- Presses a silicone band heater onto a pump's casing all round, at up to 120 °C.
- Datum: pump axis, and the heater's middle height, z = 0.
- Heater: outside radius 175.5, 16 mm wide. It yields a few tenths of a millimetre, and is open for 2° either side of the front.
- The heater's terminal box at the rear starts at z = −11 and stands further out than the heater.
- Six spring clips, with backs 17 mm wide, are fixed to the strap's inside, every 60° from 30°. They keep the heater centred.
- It must open wide enough to go round the casing, and tighten from the front with hand tools.
- Visible on the finished pump.
- Yearly need: 500.

The strap has to bend open once and then pull evenly, so it is thin: 304 sheet, 0.8 mm thick, polished because it shows. Closed, its inside radius is 175.2, which squeezes the heater by 0.3 mm.

A width of 20 mm covers the 16 mm heater and gives the clips' backs a full seat for spot welds. It also ends 1 mm above the terminal box.

At the front both ends turn outward into lugs about 9 mm high, bent with an inside radius of 1 mm. About 12 mm stays open between them, so there is travel left for tightening. Each lug has two 3.4 mm holes, 12 mm apart across the width. Two M3 screws draw the lugs together without tilting the strap, as a single off-centre pull would.

The blank, some 1.1 m long, is laser cut with its holes. The lugs are bent first, then the strip is rolled.

The part in CadQuery (millimetres):

```python
"""Heater strap. Two screws draw its lugs together."""

import math
import cadquery as cq

CLEAR = {3: 3.4, 4: 4.5, 5: 5.5, 6: 6.6, 8: 9, 10: 11, 12: 13}
STRAP_W = 20
STRAP_R = 176
STRAP_T = 0.8
STRAP_OPEN = 3.5
STRAP_FLAT = 3
LUG_H, LUG_BEND, LUG_SCREW, LUG_SCREW_PITCH = 8, 1, 3, 12


def turned(x, y):
    """A point turned about the strap's axis by half its opening."""
    a = math.radians(STRAP_OPEN)
    return x * math.cos(a) - y * math.sin(a), x * math.sin(a) + y * math.cos(a)


STRAP_MID_R, KNEE_R = STRAP_R - STRAP_T / 2, LUG_BEND + STRAP_T / 2
LUG_ROOT = turned(-STRAP_FLAT, -STRAP_MID_R - KNEE_R)
LUG_TIP = (LUG_ROOT[0] - KNEE_R, LUG_ROOT[1] - LUG_H)
LUG_GRIP = 2 * LUG_TIP[0] + STRAP_T
knee_x, knee_y = turned(-STRAP_FLAT, -STRAP_MID_R)
end_x, end_y = turned(0, -STRAP_MID_R)

# The middle line of the strap, from lug tip to lug tip
path = (
    cq.Workplane("XY")
    .moveTo(*LUG_TIP)
    .lineTo(LUG_TIP[0], LUG_ROOT[1])
    .tangentArcPoint((knee_x, knee_y), relative=False)
    .lineTo(end_x, end_y)
    .threePointArc((0, STRAP_MID_R), (-end_x, end_y))
    .lineTo(-knee_x, knee_y)
    .tangentArcPoint((-LUG_TIP[0], LUG_ROOT[1]), relative=False)
    .lineTo(-LUG_TIP[0], LUG_TIP[1])
    .wire()
)

strap = (
    cq.Workplane("XZ", origin=(LUG_TIP[0], LUG_TIP[1], 0))
    .rect(STRAP_T, STRAP_W)
    .sweep(path)
)

lug_holes = (
    cq.Workplane("YZ", origin=(-LUG_GRIP / 2, LUG_TIP[1] + LUG_H / 2, 0))
    .rarray(1, LUG_SCREW_PITCH, 1, 2)
    .circle(CLEAR[LUG_SCREW] / 2)
    .extrude(LUG_GRIP)
)

result = strap.cut(lug_holes)
```
